This pan closes the lower end of a vacuum carafe's inner wall. It holds drink at up to 100 °C and 0.3 bar on its upper side and has vacuum below, so it carries 1.3 bar in all. With heights taken from the table, the inner wall comes down as a straight tube 119 mm in outside diameter, with a 0.5 mm wall, and ends at 38 mm; the two are joined tight all round. The outer wall around it has a bore of 130 mm at 20 mm height and 127 mm at 45 mm, and the pan must keep at least 2.5 mm from it. Underneath, the outer floor rises to 17.5 mm at the centre, which the pan must not touch. The yearly need is 100,000.

The pressure adds up to about 1.4 kN over the pan (11,100 mm² × 0.13 MPa). In a flat 0.5 mm sheet the plate formula gives some 1,400 MPa of bending, so it would bulge and take a set at the rim. I dish the floor 6 mm toward the vacuum. As a shallow cap of about 300 mm radius it carries the load mostly in tension, near 39 MPa; the 10 mm corner at its edge also bends.

The material is 304 stainless, drawn and then restruck for the socket. The floor's underside lies at 21 mm at the centre, 3.5 mm above the outer floor.

At 38 mm a joggle steps the wall out by its own thickness. The tube lands there flush with the pan's inside, which leaves no ledge for coffee to collect on. The socket fits the tube closely over about 3 mm for the weld, and above that its mouth flares by 0.5 mm to lead the tube in. The flare is the widest point and still clears the outer wall by 3 mm.

The part in FreeCAD (millimetres):

```python
"""Liner bottom."""

import math

import FreeCAD as App
import Part
from FreeCAD import Vector

SHEET = 0.5
LINER_R = 60
LINER_Z = 38
LINER_LAP = 3
LINER_FLOOR_Z, LINER_FLOOR_R, LINER_DISH = 21, 26, 6  # dished to bear the air's pressure


def profile(*corners):
    """A closed section in the XZ plane through corners (x, z) or (x, z, radius)."""
    points = [Vector(c[0], 0, c[1]) for c in corners]
    edges, last = [], points[0]
    for i in range(1, len(points)):
        point = points[i]
        if len(corners[i]) == 3:
            radius = corners[i][2]
            before = (point - points[i - 1]).normalize()
            after = (points[i + 1] - point).normalize()
            half = before.getAngle(after) / 2
            start = point - before * (radius * math.tan(half))
            middle = point + (after - before).normalize() * (radius / math.cos(half) - radius)
            end = point + after * (radius * math.tan(half))
            edges.append(Part.LineSegment(last, start).toShape())
            edges.append(Part.Arc(start, middle, end).toShape())
            last = end
        else:
            edges.append(Part.LineSegment(last, point).toShape())
            last = point
    edges.append(Part.LineSegment(last, points[0]).toShape())
    return Part.Face(Part.Wire(edges))


def sheet(corners, thickness):
    """The section of a drawn wall: corners lie on one face, and the metal to the left of their run."""
    points, other = [Vector(c[0], 0, c[1]) for c in corners], []
    runs = [(b - a).normalize() for a, b in zip(points, points[1:])]
    for corner, point, before, after in zip(corners, points, runs[:1] + runs, runs + runs[-1:]):
        moved = point + Vector(0, -1, 0).cross(before + after) * (thickness / (1 + before.dot(after)))
        inside = before.cross(after).y < 0
        other.append((moved.x, moved.z, *(r - thickness if inside else r + thickness for r in corner[2:])))
    return profile(*corners, *other[::-1])


LINER_BOTTOM = [(0, LINER_FLOOR_Z), (LINER_FLOOR_R, LINER_FLOOR_Z, 200), (LINER_R - SHEET, LINER_FLOOR_Z + LINER_DISH, 10),
                (LINER_R - SHEET, LINER_Z - 1.4, 1), (LINER_R, LINER_Z - 0.4, 1.5), (LINER_R, LINER_Z + LINER_LAP, 2),
                (LINER_R + SHEET, LINER_Z + LINER_LAP + 1.2, 2), (LINER_R + SHEET, LINER_Z + LINER_LAP + 2)]

result = sheet(LINER_BOTTOM, SHEET).revolve(Vector(0, 0, 0), Vector(0, 0, 1), 360)
Part.show(result)
```
